In a motor's holding brake, six springs press this plate on a friction disc, and a magnet pulls it back by 0.1 mm. On the brake's axis, the magnet has poles of 17 to 26 and 40 to 52 mm diameter, and 0.28 mWb must pass between them through the plate to lift the springs. The springs, 3.9 across, push 148 N in all on a 46 circle, at 0° and every 60°; the lining is a ring of 33.5 to 39.2. Three fixed spacers, 4.5 across on a 45 circle at 30°, 150° and 270°, guide the plate and take 1.1 N m from it. A snap ring 16.0 across turns in its middle, and the housing is 53.8 wide. We need 20,000 a year.

It is both a flux path and a friction face, so low-carbon DC01 suits. The plate is blanked from 3.0 sheet and ground on both faces to 2.8, because its thickness sets the air gap. A thin phosphate coat guards the friction face.

The narrowest path for the flux is at the edge of the inner pole: 0.28 mWb / (pi x 26 x 2.8 mm²) = 1.2 T, below saturation. The outside is 50.6, which backs the springs fully and clears the housing by 1.6.

Three slots, open at the rim, straddle the spacers. At 4.65 wide they leave 0.15 of play, so the plate slides freely, and each takes 1.1 / 3 / 0.0225 = 16 N. Their mouths are rounded by 1.5. The bore of 17 matches the inner pole and clears the snap ring by 0.5.

CAD program (CadQuery, mm):

```python
"""Armature."""

import cadquery as cq

BRAKE_CIRCLE = 45
ARMATURE_T = 2.8
ARMATURE_D = 50.6
BODY_BORE = 17
BRAKE_SCREW_ANGLE = 30
SPACER_D = 4.5
GUIDE_PLAY = 0.15

slots = (
    cq.Workplane("XY")
    .polarArray(BRAKE_CIRCLE / 2 + SPACER_D - GUIDE_PLAY, BRAKE_SCREW_ANGLE, 360, 3)
    .slot2D(3 * SPACER_D + GUIDE_PLAY, SPACER_D + GUIDE_PLAY)
    .extrude(ARMATURE_T)
)

armature = (
    cq.Workplane("XY")
    .circle(ARMATURE_D / 2)
    .circle(BODY_BORE / 2)
    .extrude(ARMATURE_T)
    .cut(slots)
)

# round the mouths of the slots at the rim
armature = (
    armature.edges("|Z")
    .filter(
        lambda e: cq.Vector(e.Center().x, e.Center().y, 0).Length > ARMATURE_D / 2 - 0.1
        and abs(e.Center().y) > 1
    )
    .fillet(1.5)
)

result = armature
```
